On a hand-guided resin outlet, a milled mixing block must be joined to an 8 mm bracket that is bolted to the side of a 40 x 20 mm boom tube, and this part fills the 10 mm between bracket and block. Taking the boom's centre line and the mixer's axis as datum, two M6 screws come through tube and bracket at x = ±22 mm on the centre line and end 7 mm beyond the bracket, while four M5 screws pass from the bracket into the block at x = ±22 mm, 58 and 77 mm below it. The block's back is 62 mm wide and spans 49 to 86 mm below the line; weight and a leaning operator put 300 N on it, 28 mm in front of its back, and 120 parts are needed a year.

The load's moment is small: 300 N at 33 mm from the plate's middle is 10 N m. A 70 x 10 mm section less two 6 mm holes has a modulus of 967 mm³, so it sees about 10 MPa. Aluminium is ample, and it keeps weight off the end of the boom. I cut the part from 10 mm 6061-T6 plate by laser.

The two upper holes are threaded M6. The screws then bite 7 mm into the plate and need no nuts, which on the bracket's face would hold the plate off it. The four lower holes are 5.5 mm clearance, because those screws pull the block itself against the plate.

At 70 mm the plate is 4 mm wider than the block on each side. It starts 20 mm above the centre line, level with the tube's top, and runs down to 153 mm below it, so it also backs the bracket under the block.

CAD program (CadQuery, mm):

```python
"""Head plate, drawn lying on its bracket side: x from the mixer's axis, y up from the boom's centre line, z toward the block."""

import cadquery as cq

CLEAR = {4: 4.5, 5: 5.5, 6: 6.6, 8: 9}
BOOM_Z = 1356
ARM_H = 40
HEAD_PLATE_T = 10
HEAD_PLATE_W = 70
STAY_KNEE = -153
BLOCK_Z = 1270
PLATE_BOLTS = (-22, 22)
BLOCK_SCREWS = [(x, z) for x in (-22, 22) for z in (9, 28)]

BLOCK_BOLTS = [(x, BLOCK_Z + z - BOOM_Z) for x, z in BLOCK_SCREWS]

plate = (
    cq.Workplane("XY")
    .center(0, (STAY_KNEE + ARM_H / 2) / 2)
    .rect(HEAD_PLATE_W, ARM_H / 2 - STAY_KNEE)
    .extrude(HEAD_PLATE_T)
    .edges("|Z")
    .fillet(2)
)
bolt_holes = (
    cq.Workplane("XY")
    .pushPoints([(x, 0) for x in PLATE_BOLTS])
    .circle(6 / 2)
    .extrude(HEAD_PLATE_T)
)
screw_holes = (
    cq.Workplane("XY")
    .pushPoints(BLOCK_BOLTS)
    .circle(CLEAR[5] / 2)
    .extrude(HEAD_PLATE_T)
)

result = plate.cut(bolt_holes).cut(screw_holes)
```
